- Holds the top and bottom plates of a small quadcopter's body 30 mm apart.
- Lower end: stands on the bottom plate around a 3.2 mm hole. An M3 screw comes up through it and reaches 4 to 5 mm into the post.
- Upper end: carries the top plate. Another M3 screw comes down on the same axis and reaches 4 to 6 mm in.
- Load: up to 85 N of pull on the lower screw at full thrust.
- The owner undoes these screws for repairs, so the threads must last.
- Electric leads pass close by and may rub on it.
- Mass counts, since eight of them fly.
- 8,000 a year.

A round post with a thread in each end is a bar-lathe part, and 6061-T6 aluminium keeps it light. It is 5 mm in diameter, which leaves 1 mm of wall outside the M3 thread.

With the shortest engagement of 4 mm, 85 N spreads over π x 3 x 4 = 38 mm² of thread cylinder, or 2.3 MPa. Strength is no concern there.

Each end is threaded 7 mm deep, more than the 6 mm that the longest screw needs, and drilled to 10 mm so that the tap has room. The two drill points leave 8.5 mm solid in the middle. Both ends are alike, so the post can't go in upside down.

A 0.3 mm lead-in starts the screws, and a 0.2 mm chamfer takes the sharp edge off the outside, where leads may rub.

A smooth, round post would turn with a screw that is being tightened or undone, with nothing to hold it by. So a fine diamond knurl, of 0.5 mm pitch, covers its middle 24 mm for fingers or pliers to grip. It is rolled before the ends are drilled, so that it can't squeeze the threads, and on a diameter turned small enough that the raised crests stay within 5 mm. The crests are left blunt to spare the leads. The grooves are at most 0.25 mm deep, which leaves 0.75 mm of wall outside the threads. The program shows the knurl as a plain 5 mm cylinder, so a note on the drawing has to order it.

The part in build123d (millimetres):

```python
"""Post."""

import math
from build123d import *

POST_D = 5
POST_H = 30
POST_CHAMFER = 0.2
KNURL_L = 24  # fine diamond knurl over the middle, at most POST_D across; its diamonds aren't drawn
POST_THREAD, POST_DRILL = 7, 10  # depths at each end
M3_CORE = 2.5
LEAD_IN = 0.3
LOW = (Align.CENTER, Align.CENTER, Align.MIN)


def half_section(points):
    """The face (radius, height) that a round piece is revolved from."""
    return Face(Wire.make_polygon([(r, 0, z) for r, z in points]))


def drill_point(d):
    return d / 2 / math.tan(math.radians(59))


bore = [(1.5 + LEAD_IN, 0), (1.5, LEAD_IN), (1.5, POST_THREAD), (M3_CORE / 2, POST_THREAD), (M3_CORE / 2, POST_DRILL), (0, POST_DRILL + drill_point(M3_CORE))]
with BuildPart() as post:
    Cylinder(POST_D / 2, POST_H, align=LOW)
    chamfer(post.edges().filter_by(GeomType.CIRCLE), POST_CHAMFER)
    revolve(half_section([(0, 0), *bore]), Axis.Z, mode=Mode.SUBTRACT)
    revolve(half_section([(r, POST_H - z) for r, z in [(0, 0), *bore]]), Axis.Z, mode=Mode.SUBTRACT)

result = post.part
```
